A swinging arm at the robot's rear carries the hoses to the shore. You have its floor, 30 a year; the rest of the arm is built on it.

Datum: the upright pin, 29.9 in diameter, and the bush face that the arm turns on. Two stainless side plates, 90 apart inside, run from 90 behind the pin to 550 ahead; from 475 ahead their tips flare outward by 12 degrees. A pad 76 long sits on the floor round the pin. Three hose clamps stand on it at 310, 350 and 390 ahead, with feet 30 × 85. Two smaller ones hang below at 290 and 450.

The arm swings 85 degrees each way over a shelf whose upright sides have their inner faces 125 from the pin and rise up to 76 above the bush face. They are that high only near the hull, and slope down to the rear: abreast of the pin they stand 55 above the bush face. The hoses pull with 2 kN. It works under water.

The arm must lie low at its pin and yet pass over the shelf's sides when it swings. So the floor is cranked: flat to 45 ahead of the pin, then up at about 45 degrees, and level again from 125 on. Its underside there is 81 above the bush face, 5 over the highest point of the shelf. The ramp's corners cross the shelf's sides lower, from 72 up, but there these stand no higher than 64.

It is one strip of 5 mm stainless 304, laser-cut and bent twice with an inside radius of 6.5. It is 90 wide, to fit between the side plates, and is welded to them up to 475 ahead, where they flare away from it. The plates stand on edge and take the bending. The floor takes the direct pull: at the 30.2 pin hole 60 × 5 mm is left, so 2 kN makes 7 MPa. The thickness serves welding and the clamps' feet more than strength.

The free edges at both ends are broken by 0.4, because hoses and hands pass there. From 475 ahead to the tip the flared plates stand up to 16 away from the long edges, so these lie open too, and would stay sharp if only the ends were broken. So these last 75 are also broken by 0.4, on both sides, above and below, and so are the tip's two upright corners.

The model, in OpenSCAD:

```openscad
// Arm floor.

$fn = 96;

ARM_PIN_D = 30;
ARM_W = 100;
ARM_T = 5;
ARM_L = 550;
ARM_TAIL = 90;
ARM_CRANK = [45, 125];
ARM_RISE = 81;
FLARE_X = 475;  // from here the side plates flare away from the floor
EDGE_BREAK = 0.4;  // ground on the open edges of sheets that are too large to tumble
BEND_R = 6.5;  // inside radius
eps = 0.01;

ARM_UNDERSIDE = [[-ARM_TAIL, 0], [ARM_CRANK[0], 0], [ARM_CRANK[1], ARM_RISE], [ARM_L, ARM_RISE]];

// Direction to the left of the line from p to q, in degrees.
function left_angle(p, q) = atan2(q.y - p.y, q.x - p.x) + 90;

function polar(r, angle) = r * [cos(angle), sin(angle)];

// Arc around the bend at p, at distance d to the left of the path.
function bend(o, p, q, t, r, d) =
    let (
        a = left_angle(o, p),
        b = left_angle(p, q),
        c = b > a ? r + t : -r,  // the bend's centre, measured to the left
        centre = p + polar(c / cos((b - a) / 2), (a + b) / 2),
        n = ceil($fn * abs(b - a) / 360)
    )
    [for (i = [0:n]) centre + polar(d - c, a + (b - a) * i / n)];

// One side of a bent sheet, at distance d to the left of the path.
function sheet_side(path, t, r, d) =
    let (n = len(path) - 1)
    [
        path[0] + polar(d, left_angle(path[0], path[1])),
        for (i = [1:n - 1]) each bend(path[i - 1], path[i], path[i + 1], t, r, d),
        path[n] + polar(d, left_angle(path[n - 1], path[n]))
    ];

// Section of a bent sheet that lies to the left of the path.
module folded(path, t, r = BEND_R) {
    near = sheet_side(path, t, r, 0);
    far = sheet_side(path, t, r, t);
    polygon(concat(near, [for (i = [len(far) - 1:-1:0]) far[i]]));
}

module disc(d, z0, z1) {
    translate([0, 0, z0])
        cylinder(h = z1 - z0, d = d);
}

module arm_floor_blank() {
    difference() {
        rotate([90, 0, 0])
            linear_extrude(ARM_W - 2 * ARM_T, center = true)
                difference() {
                    folded(ARM_UNDERSIDE, ARM_T);
                    // the free ends
                    for (end = [[-ARM_TAIL, 0], [ARM_L, ARM_RISE]], z = [0, ARM_T])
                        translate(end + [0, z])
                            circle(EDGE_BREAK, $fn = 4);
                }
        disc(ARM_PIN_D + 0.2, -eps, ARM_T + eps);
    }
}

difference() {
    arm_floor_blank();
    for (y = [-1, 1] * (ARM_W / 2 - ARM_T)) {
        // the tip's upright ones
        translate([ARM_L, y, ARM_RISE - eps])
            cylinder(h = ARM_T + 2 * eps, r = EDGE_BREAK, $fn = 4);
        // breaks the long edges that the flared plates leave open
        for (z = [ARM_RISE, ARM_RISE + ARM_T])
            translate([FLARE_X, y, z])
                rotate([0, 90, 0])
                    cylinder(h = ARM_L - FLARE_X + eps, r = EDGE_BREAK, $fn = 4);
    }
}
```
